An emergency stop button has to stand above a robot's outer deck, while its wiring stays in the sealed hull below. The hull's 4 mm aluminium cover has a 57.3 mm hole there; measured from the cover's top, the button's mounting face must lie 42 mm up, and the deck between them, 3 mm thick and sloping down to the rear at 13 degrees, leaves a 65 mm hole, cut square to the slope. The button needs a 22.5 mm panel hole and an M22 nut, tightened from below with a socket of 40.5 mm outside diameter, after which a contact block of 40 x 30 mm is clipped on, reaching 54 mm below the mounting face. It is slapped by gloved hands and hosed at IP66; 40 are made a year.

The contact block sets the bore: 40 x 30 mm is 50 mm across its corners, so 54 mm lets it in, and the nut's socket too. With 3 mm of wall the outside is 60 mm, which leaves 2.5 mm at each side in the deck's hole; as the hole leans with the slope and the turret stands upright, the gap is 1.7 mm in front and only 1 mm behind. The top is closed by a 4 mm floor with the 22.5 mm hole, on which the button's own seal lies. I turn it in one piece from 6061, which can be welded to the aluminium cover. A 57 mm spigot, 3 mm long, centres it in the cover's hole and stops short of the underside, and the shoulder above it sets the height. The weld round that shoulder also seals the hull, so that joint has no gasket to age.

The part in CadQuery (millimetres):

```python
"""Stop turret."""

import cadquery as cq

RIM_Z = 535
RIM_T = 5
PANEL_D = 22.5
STOP_Z = 590
TURRET_D = 60
TURRET_SPIGOT = 57
TURRET_BORE = 54
FOAM_GAP = 4
COVER_T = 4
COVER_Z = RIM_Z + RIM_T + FOAM_GAP + COVER_T  # its top

lead = 0.5  # chamfers both ends
start = 1 - COVER_T
high = STOP_Z - COVER_Z

# Half section about z
turret = (
    cq.Workplane("XZ")
    .polyline(
        [
            # outside
            (TURRET_SPIGOT / 2 - lead, start),
            (TURRET_SPIGOT / 2, start + lead),
            (TURRET_SPIGOT / 2, 0),
            (TURRET_D / 2, 0),
            (TURRET_D / 2, high - lead),
            (TURRET_D / 2 - lead, high),
            # inside
            (PANEL_D / 2 + lead, high),
            (PANEL_D / 2, high - lead),
            (PANEL_D / 2, high - COVER_T),
            (TURRET_BORE / 2, high - COVER_T),
            (TURRET_BORE / 2, start + lead),
            (TURRET_BORE / 2 + lead, start),
        ]
    )
    .close()
    .revolve(360, (0, 0, 0), (0, 1, 0))
)

result = turret
```
